We need the underpart of a bench instrument's case. Datum: bench level under the middle of the tube block, y to the back.

The upper case meets it at z = 36. There it is 220 wide, runs from y = -192.5 to 104, and its 3 mm wall is relieved to half inside over the lowest 6 mm. Its front edge is notched up to z = 39 over the middle 138 mm, with ends sloped at 55°, for a step on this part. Its four screw bosses, 8.4 across, end at (±92, 72, 125) and (±91, -158, 78) and take 4.2 x 16 screws from below. A steel chassis lies at z = 16 with M4 nuts at (±88, -138), (±88, -82) and (±48, 75). It brings down about 135 N, mostly at the last four.

A 92 mm fan over the datum draws 50 m³/h from below, and its screws at (±41.25, ±41.25) must stay reachable. A 10 mm drain hose comes down at (71, 45). The mains inlet at x = -57 needs a 54 wide opening in the back. Bought feet are 20 across and 8 high. 3,000 a year.

This part carries the chassis, finds the upper case and lets air in. Flame-retardant ABS suits a mains case, and 3,000 a year pays for an open-and-shut mould, so every slot and bore runs along the pull.

The floor is 3 mm thick. Six hollow pads rise to the chassis, and each of the four that carry most has a foot 20 mm away, which keeps bending in the floor short. Four hollow pillars, 14 across at the top, reach the bosses. A cup 2 mm deep centres each boss, and the screw goes up the 9.4 mm bore. A lip 5.5 mm above the seam enters the relieved wall.

The 84 slots of 4 x 30 give about 9,800 mm², so air enters at 1.4 m/s. The front row lies under the chassis and helps less. Four 7 mm holes admit a screwdriver to the fan, and an 11 mm hole passes the hose.

CAD program (FreeCAD, mm):

```python
"""Base."""

import math

import FreeCAD as App
import Part
from FreeCAD import Vector


def four(x, y):
    return [(-x, -y), (x, -y), (-x, y), (x, y)]


def tan(degrees):
    return math.tan(math.radians(degrees))


WALL = 3
HALF, BACK, SEAM = 110, 104, 36
BACK_LEAN = 10
NOSE = (-192.5, -191, -186.5, -176, -162.5, -148.5, -134, -120)
BOW, CORNER_W, CORNER_D, BACK_R = 2, 32, 18.5, 11
STEP_HALF, STEP_H, SEAM_GAP = 68, 3, 0.4
LIP_H, REBATE = 6, 1.5
PILLARS = [(-92, 72, 125), (92, 72, 125), (-91, -158, 78), (91, -158, 78)]  # x, y, height of the joint
BOSS_D = 8.4
PILLAR_D = 14
PILLAR_BORE = 9.4
PILLAR_DRAFT = 0.6
CUP_H = 2
DRIVER_HOLE = 7
BASE_Z, BASE_HALF, BASE_FRONT, BASE_BACK = 8, 104, -184, 92
TRAY_PADS, HEEL_PADS = [(x, y) for y in (-138, -82) for x in (-88, 88)], [(-48, 75), (48, 75)]  # the chassis is screwed down on these
PADS = TRAY_PADS + HEEL_PADS
FEET, FOOT_D = [(side * x, y) for x, y in ((72, -150), (88, -62), (68, 75)) for side in (-1, 1)], 20
GRILLE_W, GRILLE_L, GRILLE_PITCH, GRILLE_COUNT = 4, 30, 7, (21, 4)
DRAIN_AT = (71, 45)
HOSE_D = 10
TRAY_Z = 16
BRIDGE_BACK = 88
FAN_PITCH = 82.5
FAN_SCREWS = four(FAN_PITCH / 2, FAN_PITCH / 2)
GRILLE_AT, SPRUE_D = (0, -FAN_PITCH / 2), 6
INLET_X = -57
INLET_Z = 48
PORT_W = 54
PORT_TOP = INLET_Z + 29


def plan(z, half, front, back, inset=0.0):
    """A level section of housing or base: a bowed front whose round corners meet the sides in a crease."""
    half, back, crease = half - inset, back - inset, front + CORNER_D + inset * 0.5
    knee = half - CORNER_W + inset * 0.7
    nose = front + inset

    # the corner arc leaves the bow along its tangent
    bow_r = (knee**2 + BOW**2) / (2 * BOW)
    start, end = Vector(knee, nose + BOW, z), Vector(half, crease, z)
    chord = end - start
    heading = Vector(bow_r - BOW, knee, 0).normalize() + chord * (1 / chord.Length)
    middle = start + heading * (chord.Length / heading.Length**2)

    r = BACK_R - inset
    d = r * (1 - math.sqrt(0.5))
    right = [start, middle, end, Vector(half, back - r, z), Vector(half - d, back - d, z), Vector(half - r, back, z)]
    left = [Vector(-p.x, p.y, p.z) for p in right]
    curves = [
        Part.Arc(left[0], Vector(0, nose, z), right[0]),
        Part.Arc(right[0], right[1], right[2]),
        Part.LineSegment(right[2], right[3]),
        Part.Arc(right[3], right[4], right[5]),
        Part.LineSegment(right[5], left[5]),
        Part.Arc(left[5], left[4], left[3]),
        Part.LineSegment(left[3], left[2]),
        Part.Arc(left[2], left[1], left[0]),
    ]
    return Part.Wire([curve.toShape() for curve in curves])


def seam_plan(z, inset):
    return plan(z, HALF, NOSE[0], BACK - max(z - SEAM, 0) * tan(BACK_LEAN), inset)


def base_plan(z, inset):
    share = (z - BASE_Z) / (SEAM - SEAM_GAP - BASE_Z)
    return plan(z, *(a + (b - a) * share for a, b in ((BASE_HALF, HALF), (BASE_FRONT, NOSE[0]), (BASE_BACK, BACK))), inset)


def lofted(*sections):
    return Part.makeLoft(list(sections), True, True)


def taper(x, y, z0, z1, d, draft):
    """An upright cone that is d across at z1 and widens downward by the draft."""
    return Part.makeCone(d / 2 + (z1 - z0) * tan(draft), d / 2, z1 - z0, Vector(x, y, z0))


def slab(size, z0, z1, draft=0.0, at=(0, 0)):
    """An upright box of (width, depth) at z0, which narrows toward z1 by the draft."""
    sections = []
    for z, inset in ((z0, 0), (z1, abs(z1 - z0) * tan(draft))):
        x, y = size[0] / 2 - inset, size[1] / 2 - inset
        corners = [Vector(at[0] + dx, at[1] + dy, z) for dx, dy in ((-x, -y), (x, -y), (x, y), (-x, y))]
        sections.append(Part.makePolygon(corners + corners[:1]))
    return lofted(*sections)


def seam_step(gap):
    """The raised length of the front seam."""
    y, z0, depth = NOSE[0] + 8, SEAM - SEAM_GAP, 12
    z1 = z0 + STEP_H + gap
    low = STEP_HALF + gap + 1
    high = low - (z1 - z0) / tan(55)
    corners = [Vector(x, y, z) for x, z in ((-low, z0), (low, z0), (high, z1), (-high, z1), (-low, z0))]
    step = Part.Face(Part.makePolygon(corners)).extrude(Vector(0, -depth, 0))
    ends = [e for e in step.Edges if abs(e.Length - depth) < 1e-6 and abs(e.CenterOfMass.z - z1) < 1e-6]
    return step.makeFillet(2, ends)


def port():
    # The opening in the back of housing and base that leaves the inlet free, and drains at the floor
    low, high, half = BASE_Z + WALL, PORT_TOP, PORT_W / 2
    corners = [
        Vector(INLET_X + s * (half - abs(z - SEAM) * tan(3)), BRIDGE_BACK + 1, z)
        for s, z in ((1, low), (1, SEAM), (1, high), (-1, high), (-1, SEAM), (-1, low))
    ]
    return Part.Face(Part.makePolygon(corners + corners[:1])).extrude(Vector(0, 20, 0))


def cheeks(root, tip):
    # Ribs beside the port shut the gap between the back wall and the chassis
    width, depth = 1.2, 20
    return [
        slab((width, depth), tip, root, -0.5, (INLET_X + side * (PORT_W / 2 + 1), BRIDGE_BACK + 1.2 + depth / 2))
        for side in (-1, 1)
    ]


def grille():
    r, reach = GRILLE_W / 2, (GRILLE_L - GRILLE_W) / 2
    outline = Part.Wire([
        Part.LineSegment(Vector(r, -reach, 0), Vector(r, reach, 0)).toShape(),
        Part.Arc(Vector(r, reach, 0), Vector(0, reach + r, 0), Vector(-r, reach, 0)).toShape(),
        Part.LineSegment(Vector(-r, reach, 0), Vector(-r, -reach, 0)).toShape(),
        Part.Arc(Vector(-r, -reach, 0), Vector(0, -reach - r, 0), Vector(r, -reach, 0)).toShape(),
    ])
    slot = Part.Face(outline).extrude(Vector(0, 0, WALL))
    columns, rows = GRILLE_COUNT
    return [
        slot.translated(Vector(
            GRILLE_AT[0] + (i - (columns - 1) / 2) * GRILLE_PITCH,
            GRILLE_AT[1] + (j - (rows - 1) / 2) * FAN_PITCH / 2,
            BASE_Z,
        ))
        for i in range(columns) for j in range(rows)
    ]


def make_base():
    top, floor, inside = SEAM - SEAM_GAP, BASE_Z + WALL, WALL + 0.3
    step = lofted(seam_plan(top, 0), seam_plan(SEAM + LIP_H, 0.4)).common(seam_step(0))

    base = lofted(base_plan(BASE_Z, 0), base_plan(top, 0))
    base = base.makeFillet(2, [e for e in base.Edges if abs(e.CenterOfMass.z - BASE_Z) < 1e-6])
    lip = lofted(seam_plan(top, REBATE + 0.2), seam_plan(SEAM + LIP_H - 0.5, REBATE + 0.6))
    base = base.fuse([lip, step]).removeSplitter()

    mouth = [plan(z, HALF, NOSE[0], BACK - 1, inset) for z, inset in ((top, inside), (SEAM + LIP_H, inside - 0.1))]
    gussets = [slab((20, 1.4), top - 1, floor - 1, -0.5, (x + math.copysign(10, x), y)) for x, y, _ in PILLARS]
    cavity = lofted(base_plan(floor, inside), mouth[0]).fuse(lofted(*mouth))
    cavity = cavity.cut(cheeks(floor - 1, SEAM + LIP_H) + gussets)
    base = base.cut(cavity).cut(port())

    # hollow pillars with cups that find the housing's bosses, pads for the chassis, and a dam under the inlet
    posts = [taper(x, y, floor, z + CUP_H, PILLAR_D, PILLAR_DRAFT) for x, y, z in PILLARS]
    posts += [taper(x, y, floor, TRAY_Z, 10, 1) for x, y in PADS]
    dam = slab((PORT_W + 2, 2), INLET_Z - 27, floor - 1, -0.5, (INLET_X, BRIDGE_BACK + 1.7))
    base = base.fuse(posts + [dam]).removeSplitter()
    base = base.cut([taper(x, y, BASE_Z, z - WALL, PILLAR_BORE, PILLAR_DRAFT) for x, y, z in PILLARS])
    base = base.cut([taper(x, y, z, z + CUP_H, BOSS_D + 2.4, -25) for x, y, z in PILLARS])
    base = base.cut([taper(x, y, z - WALL, z, 4.5, 1) for x, y, z in PILLARS] + [taper(x, y, BASE_Z, TRAY_Z, 4.5, 1) for x, y in PADS])

    # the air intake, holes for the fan's screwdriver, and the drain
    holes = grille()
    holes += [Part.makeCylinder(DRIVER_HOLE / 2, WALL, Vector(x, y, BASE_Z)) for x, y in FAN_SCREWS]
    holes.append(Part.makeCylinder(HOSE_D / 2 + 0.5, WALL, Vector(*DRAIN_AT, BASE_Z)))
    base = base.cut(holes)

    # a rim round each foot, and the sprue's stub
    rims = [Part.makeCylinder(SPRUE_D / 2, 1, Vector(*GRILLE_AT, BASE_Z - 1))]
    for x, y in FEET:
        at = Vector(x, y, BASE_Z - 1)
        rims.append(Part.makeCylinder(FOOT_D / 2 + 1.6, 1, at).cut(Part.makeCylinder(FOOT_D / 2 + 0.2, 1, at)))
    return base.fuse(rims).removeSplitter()


result = make_base()
Part.show(result)
```
